On the left wing of a survey drone, the aileron is split at a middle rib, and this is its outboard half. It hangs on a 3 mm rod between two rib faces 320 mm apart and swings ±20°. The wing is 13.5 mm thick at the rod by the middle rib and 12.9 mm at the outer one. Its trailing edge lies 42 mm behind the rod and 3 mm below it. The rod runs in plain bushes, 4.5 mm outside and 3 mm long, which are bonded into the flap while they sit on the rod. The inboard half drives this one through a 4 mm dowel, 20 mm long, shared equally and bonded in both, 8 mm behind the rod. At 35 m/s the air resists with about 0.1 N m. It flies in sun and showers; 120 a year.

A light, closed flap with bearing seats and a drive hole in one piece suits sintered PA12, painted. No mould is needed for 120 a year.

The nose is round about the rod, with a radius of 6.8 mm tapering to 6.5 mm, half the wing's thickness there. It stays flush with the wing and keeps its gap at every angle. Flat faces run from it to a 1.4 mm trailing edge.

The walls are 0.8 mm. The inboard end is solid for 10 mm, to hold half the dowel, which carries 0.1 N m / 8 mm = 13 N. The outboard end is solid for 4 mm, and an 8 mm solid rib stiffens the middle. Holes at both ends let the powder out. The dowel fills the inner one. The outer one, 4.2 mm wide, would let showers in, so once the powder is out it is filled with thick epoxy, which takes paint, and wiped flush before the flap is painted.

The flap is 317 mm long: 0.5 mm of play at the middle rib locates it, and 2.5 mm at the outer end lets the nylon grow. A 3.5 mm bore clears the rod by 0.25 mm all round, so the bushes bear; their 4.7 mm seats leave room for the adhesive. At full swing and 35 m/s the air presses with about 0.1 N m / 14 mm = 7 N, which would bow the flap by 0.5 mm or more, so its middle then leans on the rod too. That is only about 1 N, which the nylon bears.

The model, in CadQuery:

```python
"""Left outer aileron.

The origin is on the rod's axis at the aileron's horn, 69.5 mm inboard of this half; x runs aft, y outboard and z down.
"""

import math
import cadquery as cq

PANEL_Y, TIP_Y = 600, 1680  # the outer panels part at PANEL_Y
EDGE = 0.7  # half the thickness of a trailing edge
WING_ROOT = (PANEL_Y, 461, 670, 31, 6)
WING_TIP = (TIP_Y, 556, 697, 19.5, 4)
RIB = 2
PLAY = 0.2  # of the bonded bushes and dowel in their holes
PANEL_RIBS = (PANEL_Y + 1.1, 770, 941, 1263, 1585)
AILERON_CHORD = 42
AILERON_PIN = 3
AILERON_HORN_Y = 1195
FLAP_DOWEL, FLAP_PLAY = (8, 4, 20), (0.5, 2.5)  # the dowel that joins an aileron's halves: x, diameter, length; a flap's end play where it is located, and at its free end
BUSH = (0.75, 3)


def along(rows, y):
    """The row at y, on straight lines through the two given rows."""
    a, b = rows
    t = (y - a[0]) / (b[0] - a[0])
    return [p + t * (q - p) for p, q in zip(a, b)]


def foil_z(s, thick, camber, side):
    """Height of the upper (side 1) or lower (side -1) face at the part s of the chord."""
    line = camber * (s * (0.8 - s) / 0.16 if s < 0.4 else (0.2 + 0.8 * s - s * s) / 0.36)
    return line + side * (5 * thick * (0.2969 * math.sqrt(s) - 0.126 * s - 0.3516 * s ** 2 + 0.2843 * s ** 3 - 0.1036 * s ** 4) + EDGE * s)


def wing_row(y):
    return along([WING_ROOT, WING_TIP], y)[1:]


def wing_z(x, y, side):
    le, te, thick, camber = wing_row(y)
    return foil_z((x - le) / (te - le), thick, camber, side)


def wing_mid(x, y):
    return (wing_z(x, y, 1) + wing_z(x, y, -1)) / 2


def rod(x, z, start, end, d):
    """A cylinder along y, from start to end."""
    return cq.Workplane("XZ", origin=(x, start, z)).circle(d / 2).extrude(start - end)


def aileron_hinge(y):
    """The point of the right aileron's hinge line at y."""
    ends = [cq.Vector(x := wing_row(v)[1] - AILERON_CHORD, v, wing_mid(x, v)) for v in (PANEL_RIBS[2], PANEL_RIBS[4])]
    return ends[0] + (ends[1] - ends[0]) * ((y - ends[0].y) / (ends[1].y - ends[0].y))


def aileron_end(rib, gap):
    """An end of the flap, at a gap from its rib: y along the hinge, nose radius, drop of the trailing edge."""
    hinge = aileron_hinge(rib)
    y = (rib - AILERON_HORN_Y) * (aileron_hinge(1) - aileron_hinge(0)).Length
    return y + gap, (wing_z(hinge.x, hinge.y, 1) - wing_z(hinge.x, hinge.y, -1)) / 2, hinge.z


def surface_section(y, radius, chord, drop, wall=0.0):
    """A round nose about the hinge, and straight faces to the trailing edge; with wall, the room inside."""
    tail = cq.Vector(chord, drop)
    lean, way = math.acos((radius - EDGE) / tail.Length), math.atan2(drop, chord)
    normals = [cq.Vector(math.cos(way + side * lean), math.sin(way + side * lean)) for side in (1, -1)]
    last = (radius - wall - 0.6) / (radius - EDGE) if wall else 1
    nose = [n * (radius - wall) for n in normals]
    edge = [p + (tail + n * (EDGE - wall) - p) * last for p, n in zip(nose, normals)]
    return (
        cq.Workplane("XZ", origin=(0, y, 0))
        .moveTo(nose[0].x, nose[0].y)
        .threePointArc((wall - radius, 0), (nose[1].x, nose[1].y))
        .lineTo(edge[1].x, edge[1].y)
        .lineTo(edge[0].x, edge[0].y)
        .close()
        .val()
    )


# The middle rib locates both halves, and the dowel passes behind it.
ends = [
    aileron_end(PANEL_RIBS[3], RIB / 2 + FLAP_PLAY[0]),
    aileron_end(PANEL_RIBS[4], -RIB / 2 - FLAP_PLAY[1]),
]
solid = (FLAP_DOWEL[2] / 2, 4)  # solid so far at its ends
start, end = ends[0][0], ends[1][0]
middle = (start + end) / 2


def body(a, b, wall=0.0):
    sections = []
    for y in (a, b):
        _, radius, drop = along(ends, y)
        sections.append(surface_section(y, radius, AILERON_CHORD, drop, wall))
    return cq.Workplane(obj=cq.Solid.makeLoft(sections, True))


# A hollow flap, solid at its ends and middle
aileron = (
    body(start, end)
    .cut(body(start + solid[0], middle - 4, 0.8))
    .cut(body(middle + 4, end - solid[1], 0.8))
)

# Its rod runs in the bushes
bush_d = AILERON_PIN + 2 * BUSH[0] + PLAY
aileron = (
    aileron
    .cut(rod(0, 0, start - 1, end + 1, AILERON_PIN + 0.5))
    .cut(rod(0, 0, start - 1, start + BUSH[1], bush_d))
    .cut(rod(0, 0, end - BUSH[1], end + 1, bush_d))
)

# for dowel or powder; the powder's hole is then filled with epoxy
for (y, _, drop), deep in zip(ends, solid):
    aileron = aileron.cut(rod(FLAP_DOWEL[0], 0.2 * drop, y - deep - 1, y + deep + 1, FLAP_DOWEL[1] + PLAY))

result = aileron
```
